Each tail blade of a model helicopter needs a holder that turns 38 degrees either way about the blade's long axis while the blade pulls outward with 550 N. Distances run outward from the tail shaft's axis. The rotor hub's body ends at 4.5 mm, and a 6.6 mm shoulder on its stub at 6 mm. On the 5 mm stub sit two 5 x 10 x 4 bearings from 6 to 14 mm, then a shim and a 10 mm thrust bearing up to 18.5 mm, held by an end screw that is fitted from outside. The blade's root is 5 mm thick, on an M3 bolt at 30 mm. A control link pushes with 30 N on an M2.5 ball stud, whose ball must lie at zero height, 15 mm to one side; the stud's seat is 5 mm from the ball's centre. 800 a year.

The holder is milled from 7075-T6 in one piece, because the control arm sticks out to one side of a round body. The body is 14 mm across and runs from 5 to 35 mm.

A 9.99 mm bore enters from the blade's end and stops at 6 mm, so bearings, thrust bearing and end screw all go in from outside. The lip left at the bottom has an 8.5 mm hole that clears the hub's shoulder. It pushes the stack outward against the thrust bearing: 550 N on about 22 mm² is 25 MPa.

A 5 mm slot from 22 mm outward takes the blade's root. The bore leaves cheeks 2 mm thick at the bolt, which press on it with 550 / (2 x 2 x 3) = 46 MPa. It also leaves the bolt free for 2.5 mm on each side of the root, so the bolt bends: 275 N x 4.75 mm = 1310 N mm, which is 490 MPa in a plain 3 mm shank, but 980 MPa in the 2.39 mm core of a thread. A bolt that is threaded all along isn't safe here: class 8.8 yields at 640 MPa, and class 12.9, at 1080 MPa, has hardly any margin. So each holder is supplied with its own blade bolt and locknut: an M3 x 20 of class 12.9 whose shank is plain for 13.5 mm under the head, where 490 MPa is less than half the yield. The blade must be fitted with no other.

The arm is 4 mm thick and flush with the inner end at 5 mm. A ball stud screwed in from there has its centre exactly at zero height.

CAD program (build123d, mm):

```python
"""Tail grip."""

import math
from collections import namedtuple
from build123d import *

Y = Vector(0, 1, 0)
Z = Vector(0, 0, 1)
BASE = (Align.CENTER, Align.CENTER, Align.MIN)
PITCH = {2: 0.4, 2.5: 0.45, 3: 0.5, 4: 0.7, 5: 0.8}  # metric coarse threads
CLEAR = {2: 2.2, 2.5: 2.7, 3: 3.2}
EDGE, MOUTH = 0.3, 0.2  # lead-in chamfers on turned and bored seats, and on reamed holes
TIGHT = 0.01
Bore = namedtuple("Bore", "kind d at along depth through", defaults=(False,))


def at(point, z_dir=Z, x_dir=None):
    """The place whose origin is point and whose z axis is z_dir."""
    return Plane(Vector(point), x_dir=x_dir, z_dir=z_dir).location


def housing(bearing, tight=TIGHT):
    """The diameter of the seat for a bearing's outer ring."""
    return round(bearing[1] - tight, 2)


def both_ways(points):
    """A whole outline from the half of it that lies at positive second coordinates."""
    return [*points, *[(p[0], -p[1], *p[2:]) for p in reversed(points) if p[1]]]


TAIL_GRIP_BEARING = (5, 10, 4)
BALL_REACH = 5
TAIL_GRIP_LIP = 6
TAIL_GRIP_D, TAIL_GRIP_FORK, TAIL_GRIP_END, TAIL_BOLT_R, TAIL_ROOT, TAIL_ARM_R, TAIL_ARM_T = 14, 22, 35, 30, 5, 15, 4  # for 85 to 95 blades on M3 x 20 bolts of class 12.9, plain for 13.5 under the head
TAIL_GRIP_BORE, TAIL_ARM_OUTLINE = 8.5, both_ways([(0, 5, 0), (-TAIL_ARM_R - 2.8, 2.5, 2.4)])
TAIL_GRIP_HOLES = [Bore("tap", 2.5, (-TAIL_ARM_R, 0, BALL_REACH + TAIL_ARM_T), -Z, TAIL_ARM_T, True), Bore("drill", 3.1, (0, TAIL_GRIP_D / 2, TAIL_BOLT_R), -Y, TAIL_GRIP_D, True)]


def outline(corners):
    """A flat face through corners (u, v, radius)."""
    edges, ends = [], []
    for before, corner, after in zip(corners[-1:] + corners[:-1], corners, corners[1:] + corners[:1]):
        point, radius = Vector(*corner[:2]), corner[2] if len(corner) > 2 else 0
        back, on = (Vector(*before[:2]) - point).normalized(), (Vector(*after[:2]) - point).normalized()
        half = math.radians(back.get_angle(on)) / 2
        if half > math.pi / 2 - 1e-6:
            continue
        ends.append((point + back * radius / math.tan(half), point + on * radius / math.tan(half)))
        if radius:
            edges.append(Edge.make_three_point_arc(ends[-1][0], point + (back + on).normalized() * radius * (1 / math.sin(half) - 1), ends[-1][1]))
    edges += [Edge.make_line(a[1], b[0]) for a, b in zip(ends, ends[1:] + ends[:1]) if (a[1] - b[0]).length > 1e-6]
    face = Face(Wire(edges))
    return face if face.normal_at().Z > 0 else -face


def prism(corners, plane, low, high, mode=Mode.ADD):
    """Extrudes an outline on plane from low to high."""
    extrude(plane.offset(low) * outline(corners), amount=high - low, dir=plane.z_dir, mode=mode)


def block(x0, x1, y0, y1, z0, z1, mode=Mode.ADD):
    with Locations(((x0 + x1) / 2, (y0 + y1) / 2, (z0 + z1) / 2)):
        Box(abs(x1 - x0), abs(y1 - y0), abs(z1 - z0), mode=mode)


def cylinder(d, start, along, length, mode=Mode.ADD):
    with Locations(at(start, along)):
        Cylinder(d / 2, length, align=BASE, mode=mode)


def turned(outside, inside=None, place=Location(), mode=Mode.ADD):
    """Revolves an outline [(diameter, z)] about the z axis of place."""
    inside = inside or [(0, outside[0][1]), (0, outside[-1][1])]
    points = [(d / 2, z) for d, z in [*outside, *reversed(inside)]]
    points = [p for p, q in zip(points, points[1:] + points[:1]) if p != q]
    revolve(place * (Plane.XZ * outline(points)), Axis.Z.located(place), mode=mode)


def seat_bore(d, start, along, depth):
    """Cuts a seat with a lead-in at its mouth."""
    turned([(d + 2 * EDGE, 0), (d, EDGE), (d, depth)], place=at(start, along), mode=Mode.SUBTRACT)


def pilot(hole):
    """Diameter and full depth of the drill that goes first."""
    if hole.kind == "tap":
        return hole.d - PITCH[hole.d], hole.depth + 2 * PITCH[hole.d]
    return (round(hole.d - 0.2, 1), hole.depth + 0.6) if hole.kind == "ream" else (hole.d, hole.depth)


def drill(holes):
    """Cuts a list of holes; threads stand at their major diameter, and a blind hole ends in the drill's point."""
    for hole in holes:
        d, depth = pilot(hole)
        shape = [*([(hole.d + 2 * MOUTH, 0), (hole.d, MOUTH)] if hole.kind == "ream" else [(hole.d, 0)]), (hole.d, hole.depth)]
        if hole.kind == "sink":
            shape = [(2.24 * hole.d, 0), (CLEAR[hole.d], (2.24 * hole.d - CLEAR[hole.d]) / 2), (CLEAR[hole.d], hole.depth)]
        elif not hole.through and hole.kind != "flat":
            shape += [(d, hole.depth), (d, depth), (0, depth + 0.3 * d)]
        turned(shape, place=at(hole.at, hole.along), mode=Mode.SUBTRACT)


with BuildPart() as grip:
    cylinder(TAIL_GRIP_D, (0, 0, BALL_REACH), Z, TAIL_GRIP_END - BALL_REACH)
    prism(TAIL_ARM_OUTLINE, Plane.XY, BALL_REACH, BALL_REACH + TAIL_ARM_T)
    seat_bore(housing(TAIL_GRIP_BEARING), Z * TAIL_GRIP_END, -Z, TAIL_GRIP_END - TAIL_GRIP_LIP)
    cylinder(TAIL_GRIP_BORE, (0, 0, 0), Z, TAIL_GRIP_LIP, Mode.SUBTRACT)
    block(-TAIL_GRIP_D, TAIL_GRIP_D, -TAIL_ROOT / 2, TAIL_ROOT / 2, TAIL_GRIP_FORK, TAIL_GRIP_END, Mode.SUBTRACT)
    drill(TAIL_GRIP_HOLES)

result = grip.part
```
